Design the layer that stops a drone's battery from sliding on its roof plate. 3,000 a year.

Datum: body centre, Y forward; everything is symmetric about X = 0. The battery weighs 250 g, is 78 mm long and centred at Y -28. Full thrust presses it down with 21 N. Two straps hold it, passing round the plate's edges near Y -50 and Y 0, where the plate is 30 and 36 mm wide.

Screw heads, 5.7 mm across and 1.65 mm high, stand on the plate at (±12.3, -30.5) and (±12.3, -70). A camera mount begins at Y 25.

Leave these openings in the plate open. Their corners:
- middle: (0, -34), (±6, -32.5), (±5.6, -26), (0, -22)
- pairs, at ±X: (3.5, -56), (9.5, -60.5), (9.5, -42), (3.5, -38.5)
- (3.5, -14), (10.5, -17.5), (13, 0), (3.5, 7)
- (6.5, 10.5), (13.5, 5.5), (11, 15), (6.5, 17)

Friction is the whole job, so the pad is rubber sheet with an adhesive back, die cut with its liner on. The adhesive keeps the pad on the plate, and the rubber grips the battery.

The screw heads set the thickness. They stand 1.65 mm high under the battery, so a 2 mm pad would carry the pack only 0.35 mm above them before it is squeezed. Straps pulled very tight may use that up, and so may a crash. The steel heads then press into a lithium pack, which can catch fire. So the pad is 3 mm thick, which leaves 1.35 mm above the heads: the rubber has to lose 45% of its thickness before they touch the pack, where a 2 mm pad has to lose only 18%.

The outline narrows to 18.4 mm at Y -30.5 to pass between two heads, and ends at Y -65, short of the tail pair. Forward it stops at Y 21.5, 3.5 mm from the camera mount. At both straps it stays inside the plate's edges, so that a strap pulls on the plate and does not peel the pad.

The windows repeat the openings listed, which saves mass.

The model, in CadQuery:

```python
"""Battery pad. Self-adhesive; keeps the battery from sliding"""

import math
import cadquery as cq

WAIST_WINDOW = [(0, -34, 3), (6, -32.5, 2), (5.6, -26, 2), (0, -22, 2)]
TOP_EYES = [[(3.5, -56, 1.5), (9.5, -60.5, 1.5), (9.5, -42, 1.5), (3.5, -38.5, 1.5)],
            [(3.5, -14, 2), (10.5, -17.5, 2), (13, 0, 2), (3.5, 7, 2)],
            [(6.5, 10.5, 1.2), (13.5, 5.5, 1.2), (11, 15, 1.2), (6.5, 17, 1.2)]]  # lighten the plate
BATTERY_PAD = [(0, -62, 3), (5, -65, 2), (14.2, -65, 3), (14.2, -37, 2), (9.2, -34, 2), (9.2, -27.2, 2),
               (17.2, -24, 2), (18.8, -17, 8), (17, 0, 30), (18.2, 16, 5), (13, 21.5, 3), (0, 21.5, 0)]
BATTERY_PAD_T = 3  # keeps the battery 1.35 above the screw heads


def contour(corners):
    """A closed outline through the corners, each rounded by its radius."""
    points = [cq.Vector(x, y) for x, y, _ in corners]
    ends = []
    for before, corner, after, (*_, radius) in zip(points[-1:] + points, points, points[1:] + points[:1], corners):
        come, go = (corner - before).normalized(), (after - corner).normalized()
        reach = radius * math.tan(come.getAngle(go) / 2)
        ends.append((corner - come * reach, corner + go * reach))
    outline = cq.Workplane("XY").moveTo(ends[-1][1].x, ends[-1][1].y)
    for start, end in ends:
        outline = outline.lineTo(start.x, start.y).tangentArcPoint((end.x, end.y), relative=False)
    return outline.close()


def mirrored(corners):
    return [(-x, y, radius) for x, y, radius in reversed(corners)]


def across(half):
    """The whole of an outline that is symmetric about the centreline."""
    return [c for c in half if c[0] or c[2]] + [c for c in mirrored(half) if c[0]]


part = contour(across(BATTERY_PAD)).extrude(BATTERY_PAD_T)
for window in [across(WAIST_WINDOW), *TOP_EYES, *map(mirrored, TOP_EYES)]:
    part = part.cut(contour(window).extrude(BATTERY_PAD_T))

result = part
```
